A toy robot's forearm is split lengthwise, and this outer half, used on both arms at 400,000 a year, closes on an inner half to trap the elbow and the wrist. With the elbow axis as datum, square to the seam, the upper arm ends in an eye 7 mm across and 4.6 mm thick, centred on the seam, with a 4.45 mm bore and a 3.4 mm wide tongue that swings 55° each way; the inner half's 4.2 mm pivot stub stops 0.9 mm short of the seam, and a 4.5 × 1.2 mm O-ring is to brake the eye. The inner half also has the seat for a 1.7 × 6 mm screw on the axis, 3.2 mm from the seam, and two holes for locating pins, 1.1 mm across and 1.5 mm deep, 4.5 mm below the axis and 3.3 mm to either side. The wrist face lies 9.7 mm below, where the hand's 4.4 mm peg enters by 2.1 mm, followed by a head 6.2 mm across and 1.5 mm thick and a 2.6 mm stub, 1.4 mm long, with a 2.5 × 1 mm O-ring; hand or forearm may be pulled with 90 N.

Everything this half holds can be laid into it from the seam, so it's a simple open-and-shut ABS moulding. The oval recess in each flank runs straight up from its outline at the seam until it leaves the skin, its floor leaning in by 1°. Hollowed like a dish, it would close toward the skin above and hook the half in the tool by 0.2 mm. The inner half's designer is asked to run that half's recess up in the same way, from the same outline at the seam.

Its 4.2 mm pivot stub runs 0.9 mm past the seam to meet the other one inside the eye. A 1.7 mm screw from the inner side threads into it and clamps stub to stub. The eye is never pinched, and its turning can't work the screw loose. A groove round the stub leaves the elbow ring 0.96 mm of room for its 1.2 mm cord, a 20% squeeze.

The notch above the eye has ends sloped at 55°, which stop the tongue on its flat sides. At the wrist, half bores of 4.6 and 6.4 mm take the peg and its head with 0.2 mm of play. The bore beyond is 4.2 mm and squeezes the wrist ring by 20%. Two 1 mm pins locate the halves, and solvent cement closes the seam below the notch, where the screw is too far away to hold it.

The model, in build123d:

```python
"""Outer forearm. The screw draws the two stubs tight together, so the turning eye can't loosen it."""

import math
from bisect import bisect
from functools import cache
from itertools import accumulate
from build123d import *

FOREARM = 9.7
DRAFT, CORE_DRAFT = 1, 2  # degrees: pins, the wrist's face and the flanks' recesses; the skin's sides and the ring's groove
FIT, LEAD = 0.2, 0.3  # running clearance on a diameter; lead-in at the mouth of a seat
PLAY = 0.1
SCREW_L = 6
SMALL_PILOT_D = 1.35
ELBOW_RING = (4.5, 1.2)
WRIST_RING = (2.5, 1)
RING_ROOM = 0.8
RING_PLAY = 0.2
TONGUE_W, TONGUE_NECK, ELBOW_EYE = 4.6, 3.4, 7
ELBOW_PIN, ELBOW_JOINT = 4.2, 0.9  # a stub from each cheek; they meet inside the eye, and 90 N gives 20 MPa at a root
CUFF = ((-10, 4.3, 4.3, 2.6), (-7, 4.8, 4.7, 2.6), (-4, 5.2, 5.1, 2.6), (-1.5, 5.2, 5.15, 2.9), (1.2, 4.85, 5.05, 3.3), (3, 3.8, 4.85, 3.4), (4.1, 2.3, 4.55, 3.4), (4.6, 0.8, 4, 3.4))
NOTCH_Y, CUFF_OVAL_Y, ELBOW_RANGE = 1.2, -5, 55
CUFF_PINS, CUFF_PIN_D = [(side * 3.3, -4.5) for side in (1, -1)], 1  # they locate the halves, which are cemented
WRIST_PEG, WRIST_HEAD, WRIST_STUB = (4.4, 2.1), (6.2, 1.5), (2.6, 1.4)  # diameter and length; 90 N gives 6 MPa in the peg and 13 on the head


def arch(y, x0, x1, high, n):
    """Half section at y, from x0 to x1 on the parting plane. n: 2 is an ellipse, 6 nearly square. Its sides lean in by the draft."""
    middle, half = (x0 + x1) / 2, (x1 - x0) / 2
    lean = min(math.tan(math.radians(CORE_DRAFT)) * high, half / 2)
    fine = []
    for k in range(401):
        turn = k * math.pi / 400
        rise = math.sin(turn) ** (2 / n) if 0 < k < 400 else 0
        fine.append(Vector(middle + (half - lean * rise) * math.copysign(abs(math.cos(turn)) ** (2 / n), math.cos(turn)), y, high * rise))
    run = [0, *accumulate((b - a).length for a, b in zip(fine, fine[1:]))]
    spots = [(bisect(run, s := run[-1] * k / 16) - 1, s) for k in range(1, 16)]
    points = [fine[0], *(fine[i] + (fine[i + 1] - fine[i]) * ((s - run[i]) / (run[i + 1] - run[i])) for i, s in spots), fine[-1]]
    ways = [Vector(-lean, 0, way * high).normalized() * (run[-1] / 16) for way in (1, -1)]
    return Edge.make_spline(points, ways, parameters=list(range(17)), scale=False)


def even(rows, count):
    """Rows at even steps, on curves that pass through the given ones and never overshoot them."""
    steps = [math.hypot(b[0] - a[0], max(abs(v - u) for u, v in zip(a[1:4], b[1:4]))) for a, b in zip(rows, rows[1:])]
    rates = [[(v - u) / h for u, v in zip(a, b)] for a, b, h in zip(rows, rows[1:], steps)]
    slopes = [rates[0], *([2 * p * q / (p + q) if p * q > 0 else 0 for p, q in zip(a, b)] for a, b in zip(rates, rates[1:])), rates[-1]]
    out = []
    for i in range(count):
        s, k = i * sum(steps) / (count - 1), 0
        while k < len(steps) - 1 and s > steps[k]:
            s, k = s - steps[k], k + 1
        t, h = s / steps[k], steps[k]
        out.append([(1 + 2 * t) * (1 - t) ** 2 * a + t * (1 - t) ** 2 * h * p + t * t * (3 - 2 * t) * b + t * t * (t - 1) * h * q
                    for a, b, p, q in zip(rows[k], rows[k + 1], slopes[k], slopes[k + 1])])
    return out


def sunk(rows, depth):
    """The rows of the surface that lies depth under theirs (over it, if negative): the path of a ball rolled along them."""
    fine, out = even(rows, 600), []
    low, high, way = fine[0][0], fine[-1][0], math.copysign(1, depth)
    for row in fine[::10] + fine[-1:]:
        y = low + depth + (row[0] - low) * (high - low - 2 * depth) / (high - low)
        near = [(r, math.sqrt(max(depth ** 2 - (r[0] - y) ** 2, 0))) for r in fine if abs(r[0] - y) <= abs(depth) + 1e-9]
        sizes = [out_way * way * min(out_way * way * r[i] - reach for r, reach in near) for i, out_way in ((1, -1), (2, 1), (3, 1))]
        out.append([y, *sizes, row[4]])
    return out


@cache
def body(rows, depth=0, count=22):
    """A smooth half body on the parting plane, lofted through rows (y, x0, x1, height, n) or (y, half width, height, n)."""
    rows = [r if len(r) == 5 else (r[0], -r[1], *r[1:]) for r in rows]
    sections = [Wire([arch(*r)]) for r in even(sunk(rows, depth) if depth else rows, count)]
    skin = Shell.make_loft(sections).face()
    ends = [e for e in skin.edges() if e.bounding_box().size.Y < 0.01]
    sides = [e for e in skin.edges() if e not in ends]
    chords = [Edge.make_line(e @ 0, e @ 1) for e in ends]
    return Solid(Shell([skin, Face(Wire(sides + chords)), *(Face(Wire(pair)) for pair in zip(ends, chords))]))


def post(at, d, z0, z1, draft=DRAFT):
    """A round boss or core pin: d across at its tip z0, and wider by the draft toward its root z1."""
    grow = abs(z1 - z0) * math.tan(math.radians(draft))
    return Solid.make_cone(d / 2, d / 2 + grow, abs(z1 - z0), Plane((*at, z0), z_dir=(0, 0, z1 - z0)))


def pad(x0, x1, y0, y1, z0, z1, draft=DRAFT):
    """A block or core with its corners at z0 as given, drawn in by the draft toward z1."""
    shrink = abs(z1 - z0) * math.tan(math.radians(draft))
    return Solid.make_loft([Wire.make_polygon([(x0 + s, y0 + s, z), (x1 - s, y0 + s, z), (x1 - s, y1 - s, z), (x0 + s, y1 - s, z)]) for s, z in ((0, z0), (shrink, z1))], ruled=True)


TURNING = {"X": Plane.ZX.rotated((180, 0, 0)), "Y": Plane.ZY.rotated((0, 180, 0)), "Z": Plane.XZ}


def turned(points, axis):
    """A solid of revolution from (radius, place along the axis) points, about X, Y or Z."""
    with BuildPart() as solid:
        with BuildSketch(TURNING[axis]):
            with BuildLine():
                Polyline(*points, close=True)
            make_face()
        revolve(axis={"X": Axis.X, "Y": Axis.Y, "Z": Axis.Z}[axis])
    return solid.part


def ellipsoid(at, a, b, c):
    return Pos(*at) * Solid.make_sphere(1).transform_geometry(Matrix([[a, 0, 0, 0], [0, b, 0, 0], [0, 0, c, 0], [0, 0, 0, 1]]))


def flank_recess(x, y, a, b):
    """An oval at the seam that runs straight up and leans in by the draft, so that the flank leaves the tool."""
    lean = math.tan(math.radians(DRAFT))
    oval = Face(Wire.make_ellipse(a, b, Plane((x + lean, y, -1))))
    return Solid.extrude(oval, (-7 * lean, 0, 7))


def both_sides(solid):
    return [solid, solid.mirror(Plane.YZ)]


def ring_groove(ring, face):
    """Round the pivot stub, in the cheek that faces the upper arm's eye."""
    bore, cord = ring
    return post((0, 0), bore + 2.25 * cord, face + RING_ROOM * cord, face, CORE_DRAFT)


def wrist_bore():
    """For the peg, its head, and the friction ring on the stub beyond."""
    (d, long), (head, thick), (stub, high) = WRIST_PEG, WRIST_HEAD, WRIST_STUB
    y0, y1, ring = -FOREARM + long - PLAY, -FOREARM + long + thick + PLAY, stub / 2 + RING_ROOM * WRIST_RING[1]
    r, head_r = (d + FIT) / 2, (head + FIT) / 2
    return turned([(0, -25), (r, -25), (r, y0 - LEAD), (r + LEAD, y0), (head_r, y0), (head_r, y1), (ring, y1), (ring, y1 + high), (0, y1 + high)], "Y")


def elbow_notch(play=0):
    """Room for the upper arm's eye; its two sloping ends stop the tongue."""
    with BuildPart() as notch:
        with BuildSketch(Plane.XY.offset(-1)):
            Circle(ELBOW_EYE / 2 + 0.25)
            with Locations((0, NOTCH_Y)):
                Rectangle(30, 15, align=(Align.CENTER, Align.MIN))
            with Locations(Rot(0, 0, ELBOW_RANGE), Rot(0, 0, -ELBOW_RANGE)):
                Rectangle(TONGUE_NECK + 0.04, 15, align=(Align.CENTER, Align.MIN))
        extrude(amount=TONGUE_W / 2 + play + 1)
    return notch.part


@cache
def forearm_blank(play=0):
    """Origin on the elbow axis."""
    x = CUFF[2][1]
    with BuildPart() as blank:
        add(body(CUFF, count=16))
        add(pad(-9, 9, -FOREARM, 9, 0, 9), mode=Mode.INTERSECT)
        add(both_sides(flank_recess(x + 0.55, CUFF_OVAL_Y, 1.2, 3.5)), mode=Mode.SUBTRACT)
        add(both_sides(ellipsoid((x - 0.9, CUFF_OVAL_Y, 0), 1.1, 2.5, 2.1) & pad(0, 9, -12, 0, 0, 5)))
        add([elbow_notch(play), wrist_bore()], mode=Mode.SUBTRACT)
    return blank.part


def elbow_stub(tip, root):
    """One end of the elbow's pivot, with a lead-in at its tip and a blend at its root."""
    r = ELBOW_PIN / 2
    return turned([(0, tip), (r - LEAD, tip), (r - 0.03, tip + LEAD), (r, root - 0.15), (r + 0.15, root), (r + 0.15, root + 0.3), (0, root + 0.3)], "Z")


ELBOW_SCREW_Z = TONGUE_W / 2 + 0.9
ELBOW_PILOT_END = SCREW_L - ELBOW_SCREW_Z + 0.8

with BuildPart() as half:
    add(forearm_blank(RING_PLAY))
    add(ring_groove(ELBOW_RING, TONGUE_W / 2), mode=Mode.SUBTRACT)
    add(elbow_stub(-ELBOW_JOINT, TONGUE_W / 2 + RING_ROOM * ELBOW_RING[1]))
    add(post((0, 0), SMALL_PILOT_D - 0.1, ELBOW_PILOT_END, -ELBOW_JOINT - 0.1, 0.5), mode=Mode.SUBTRACT)
    add([post(at, CUFF_PIN_D, -1.2, 0.5) for at in CUFF_PINS])

result = half.part
```
